Every arm of a bench soldering stand hangs from this one part, which joins a cast iron upright to the first clamp joint. Take the centre of its 7.5 mm ball as datum. Two plates, 5.6 mm apart, grip the ball in conical seats; their edges reach 6 mm from the datum in plan, and they must swing at least 80° each way. The iron's face lies 8 mm behind the datum. Its 8.2 mm spot has a 118° floor starting at 9.9 mm, and a reamed 6.35 mm hole runs on and out through the back at 19 mm. The joint can twist or bend the part with up to 0.4 N m, and it must neither turn nor work loose. It is used indoors and handled often, and 100,000 are needed a year.

A ball, a neck and a shank on one axis suit a bar lathe, so this is 11SMnPb30 free-cutting steel turned from 7.94 mm bar and nickel plated.

The neck is 4 mm, which clears the plates by 0.8 mm a side. At 0.4 N m it bends with 32 × 400 / (π × 4³) = 64 MPa, which is low. Its ends are rounded by about 1.5 mm.

The shoulder keeps the bar's full diameter for 2 mm and ends in a 118° cone that stops on the floor of the spot, so the press sets the ball's position. Behind it the shank is 6.29 mm, a slip fit that leads the stud in straight. Only a 4 mm knurl, 6.39 mm over its crests, is tighter than the hole, by 0.04 mm. A plain press fit would load the iron all round; here only the crests bite. The shank ends flush with the back of the upright.

The model, in OpenSCAD:

```openscad
// Ball stud.

$fn = 96;

STUD_HOLE = 6.35;
STUD_L = 11;
SHOULDER_L = 2;
SPOT_ANGLE = 118;
SHANK_D = STUD_HOLE - 0.06;  // a slip fit when plated, which spares the brittle iron
KNURL_D = STUD_HOLE + 0.04;
KNURL_X = 1.5;
KNURL_L = 4;
BALL_D = 7.5;
NECK_D = 4;
NECK_R = 1.5;
NECK_L = 8;
BAR_D = 7.938;
EDGE = 0.3;
SPOT_SLOPE = tan(90 - SPOT_ANGLE / 2);
CONE_L = (BAR_D - SHANK_D) / 2 * SPOT_SLOPE;

// Points of an arc from angle a to angle b, without its last point.
function arc(centre, r, a, b) =
    let (n = ceil($fn * abs(b - a) / 360))
    [for (i = [0 : n - 1])
        let (t = a + (b - a) * i / n)
        centre + r * [cos(t), sin(t)]];

// Half section of a ball at the origin, with its neck up to the shoulder.
function ball_end() =
    let (
        ball_r = BALL_D / 2,
        r = NECK_R - 0.01,
        // centre of the fillet between ball and neck
        y = NECK_D / 2 + r,
        x = sqrt(pow(ball_r + r, 2) - pow(y, 2)),
        contact = atan2(y, x)
    )
    concat(
        arc([0, 0], ball_r, 180, contact),
        arc([x, y], r, 180 + contact, 270),
        [[x, NECK_D / 2]],
        arc([NECK_L - r, y], r, 270, 360),
        [[NECK_L, y]]
    );

seat = NECK_L + SHOULDER_L;
knurl = seat + KNURL_X;
end = NECK_L + STUD_L;

module stud() {
    profile = concat(ball_end(), [
        [NECK_L, BAR_D / 2 - EDGE],
        [NECK_L + EDGE, BAR_D / 2],
        [seat, BAR_D / 2],
        [seat + CONE_L, SHANK_D / 2],
        [knurl, SHANK_D / 2],
        [knurl, KNURL_D / 2],
        [knurl + KNURL_L, KNURL_D / 2],
        [knurl + KNURL_L, SHANK_D / 2],
        [end - EDGE, SHANK_D / 2],
        [end, SHANK_D / 2 - EDGE],
        [end, 0]
    ]);
    // the profile runs along x, the axis of the stud
    rotate([0, 90, 0])
        rotate_extrude()
            polygon([for (p = profile) [p.y, p.x]]);
}

stud();
```
